A 58 kg drone stands on two of these, one each side; we need 40,000 a year. Each joins two frame sockets to two feet.

Work in the part's own plane, which leans inward by 9.2°: y forward, z up from the feet's axis. The sockets take 25 mm tube. The rear one ends it at y -220, z 355, pointing down and back, 28.7° from z. The front one ends it at y 394, z 529, pointing down and forward at 12.2°. Each covers about the last 52 to 56 mm. An M5 bolt crosses the rear leg 30 mm from its end, square to the plane, and the front leg 34 mm from its end, in the plane.

Clamped feet need straight tube at z 0, 16 mm either way from y -313 and y 427. Cross ties clamp on the straight legs. A hard landing on one side puts 853 N on each foot, on stony ground.

One length of tube can be both legs and the skid, with no joints between the sockets. All its bends lie in one plane, so it is bent in the softer T4 temper in a single set-up and then aged to T6.

The rear foot lies 68 mm behind and 49 mm outside its socket's mouth, so the lever is 84 mm. If the rest of the loop gave no help, 853 N would make 72 N m there. A 25 x 2 mm tube has a section modulus of 770 mm³, which gives 93 MPa, well below the yield of 6061-T6.

Every bend has a 50 mm radius, twice the tube's diameter, so one bending tool serves all six. The radius leaves just over 16 mm of straight tube behind the rear foot's middle. Between the feet the tube rises 67 mm in its plane, so that stones there don't lift a foot off the ground. Two 5.5 mm holes take the socket bolts.

CAD program (CadQuery, mm):

```python
"""Landing loop, drawn flat: x is the brief's y, forward, and y is the brief's z, up."""

from math import cos, radians, sin
import cadquery as cq

FRAME_HEIGHT, FRAME_RISE = 481, 16
BEAM_H = 60
BEAM_TOP = BEAM_H / 2
LEG_D, LEG_WALL, LEG_BEND, LEG_LEAN, SKID_Z = 25, 2, 50, 9.2, 18
LOOP = [(-220, 368), (-414, SKID_Z), (-268, SKID_Z), (-172, 84), (286, 84), (384, SKID_Z), (508, SKID_Z), (394, 540)]  # corners: y, and plumb height above the ground
SOCKET_BOLT = 56
BOLT_HOLE = 5.5
Z = cq.Vector(0, 0, 1)


def loop_flat():
    """The loop's corners in its own plane."""
    return [cq.Vector(y, (z - SKID_Z) / cos(radians(LEG_LEAN)), 0) for y, z in LOOP]


def leg_line(end):
    """The leg's upper end, and the way up along it."""
    corners = loop_flat()
    top, foot = corners[:2] if end == "rear" else corners[:-3:-1]
    return top, (top - foot).normalized()


def leg_bolt(end):
    """Through socket and leg: square to the loop's plane at the rear, in that plane at the front."""
    top, up = leg_line(end)
    # the beam's underside, where it crosses the loop's plane
    slope = cq.Vector(-sin(radians(FRAME_RISE)), cos(radians(FRAME_RISE)) * cos(radians(LEG_LEAN)), 0)
    height = (FRAME_HEIGHT - SKID_Z) * cos(radians(FRAME_RISE)) - BEAM_TOP
    rise = (height - top.dot(slope)) / up.dot(slope)
    return top + up * (rise - SOCKET_BOLT), Z if end == "rear" else up.cross(Z)


path = cq.Wire.makePolygon(loop_flat()).fillet(LEG_BEND)
first, second = loop_flat()[:2]
loop = (
    cq.Workplane(cq.Plane(first, Z, second - first))
    .circle(LEG_D / 2)
    .circle(LEG_D / 2 - LEG_WALL)
    .sweep(path)
)

for end in ("front", "rear"):
    at, out = leg_bolt(end)
    bore = cq.Solid.makeCylinder(BOLT_HOLE / 2, LEG_D + 1, at + out * (LEG_D / 2), out * -1)
    loop = loop.cut(cq.Workplane(obj=bore))

result = loop
```
